- A prosthetic thumb swings about an axis along the palm. This part closes the lower half of its far bearing, and is removed to take the thumb out.
- Datum: the swing axis, with x = 0 at the face that the bearing's flange lies against. The palm's flat joint face contains the axis.
- Bearing: a flanged plain bush 10 mm outside, 3 mm long from x = 0. Its flange, 15 mm across and 1 mm thick, lies before x = 0, against the end faces of the palm and of this part. The palm holds its upper half in a 10.1 mm half bore.
- A bundle of six thin leads comes out of the bush's middle and bends sideways into the palm, to one side on the right hand and to the other on the left; this part serves both. Its room above the joint ends at x = 11.4, and it needs some below.
- The palm has two 1.6 mm pilot holes, 7 mm deep, at x = 4.8 and 6.6 mm either side of the axis, for 2 mm thread-forming screws.
- Another screw of the palm goes in from below, past this part's far end, at x = 14.4 and 1.5 mm off the axis on the leads' side. Its head is 3.8 mm across, in a 4.3 mm hole.
- The thumb can press the bush down with 200 N.
- Wet, outdoors. 500 a year.

Half a bearing seat, a lead chamber and two sunk screw seats make an awkward small block to machine, but an easy nylon powder print.

It is 12.2 mm long, 18.4 mm wide and 7.5 mm deep, with lower corners rounded 7 mm because they face the palm's outside. The half bore is 10.1 mm across and 3.2 mm long; the 0.1 mm lets the bush lie in line with the thumb before it is bedded in. The bedding is epoxy, so the bush's outside and the cap are waxed first: the cap must come off again, and the bush must then leave the palm's half bore with the thumb.

The bush pushes ahead of the screws, so the cap levers on its far end and each screw takes about 150 N. With 4 mm of cap under the head, a 10 mm screw has 6 mm in the palm: 150 / (π × 2 × 6) ≈ 4 MPa in the palm's thread. The head slots are open to the side, so no thin wall stands beside them. The heads' outer edges stand up to 0.9 mm out of the rounded corners there.

Beyond the bush, a recess 2 mm deep widens from 6 to 13 mm. The leads bend there without being pinched at the joint. The far lower edge is sloped.

With a recess as long as the palm's room and an end wall of 1.2 mm, the cap would end at x = 12.6 and stand 0.1 mm in the way of the palm's other screw: 14.4 - 12.6 = 1.8 mm to its centre, and its head has a radius of 1.9 mm. So the cap ends at x = 12.2 and its recess at x = 11, which clears the head by 0.3 mm and keeps the end wall at 1.2 mm.

CAD program (CadQuery, mm):

```python
"""Thumb cap. The swing axis is the x axis and the joint face is z = 0; the face under the bearing's flange, the brief's x = 0, lies at x = 45.1 here."""

import math
import cadquery as cq

BOTH = (1, -1)
FAR = 60  # reaches past the part
THUMB_BUSH = (8, 10, 4, 15, 1)
CAP, CAP_HALF, CAP_DEPTH, CAP_SCREW = (45.1, 57.3), 9.2, 7.5, (49.9, 6.6, 4)  # its far end clears the head of the palm's other screw by 0.3
CHAMBER_END = 56.1  # 0.4 short of the palm's room, for the end wall


def screw_pocket(s):
    """A round seat for the screw's head, widening towards the side of the cap."""
    x, y, depth = CAP_SCREW
    seat, mouth, mouth_y = 2.1, 3, CAP_HALF + 4
    lean = math.asin((mouth - seat) / (mouth_y - y))
    across, back = math.cos(lean), math.sin(lean)
    return (
        cq.Workplane("XY", origin=(0, 0, -depth))
        .moveTo(x - seat * across, s * (y - seat * back))
        .threePointArc((x, s * (y - seat)), (x + seat * across, s * (y - seat * back)))
        .lineTo(x + mouth * across, s * (mouth_y - mouth * back))
        .lineTo(x - mouth * across, s * (mouth_y - mouth * back))
        .close()
        .extrude(-FAR)
    )


cap = (
    cq.Workplane("XY", origin=(CAP[0], 0, -CAP_DEPTH))
    .box(CAP[1] - CAP[0], 2 * CAP_HALF, CAP_DEPTH, centered=(False, True, False))
    .edges("|X")
    .edges("<Z")
    .fillet(7)
)

slope = (
    cq.Workplane("XZ")
    .polyline([(CAP[1] - 9.5, -8), (CAP[1] + 0.5, -2.5), (CAP[1] + 0.5, -8)])
    .close()
    .extrude(FAR, both=True)
)
bush_seat = (
    cq.Workplane("YZ", origin=(CAP[0], 0, 0))
    .circle((THUMB_BUSH[1] + 0.1) / 2)
    .extrude(3.2)
)
chamber_half = [(CAP[0] + 3.2, 3), (52, 3), (53, 6.5), (CHAMBER_END, 6.5)]
chamber = (
    cq.Workplane("XY")
    .polyline(chamber_half + [(x, -y) for x, y in reversed(chamber_half)])
    .close()
    .extrude(-2)
    .edges("|Z")
    .edges(">>X[-2]")
    .fillet(1)
    .edges("|Z")
    .edges(">X")
    .fillet(2)
)
cap = cap.cut(slope).cut(bush_seat).cut(chamber)

screw_holes = (
    cq.Workplane("XY")
    .pushPoints([(CAP_SCREW[0], s * CAP_SCREW[1]) for s in BOTH])
    .circle(2.3 / 2)
    .extrude(-FAR)
)
cap = cap.cut(screw_holes)
for s in BOTH:
    cap = cap.cut(screw_pocket(s))

result = cap
```
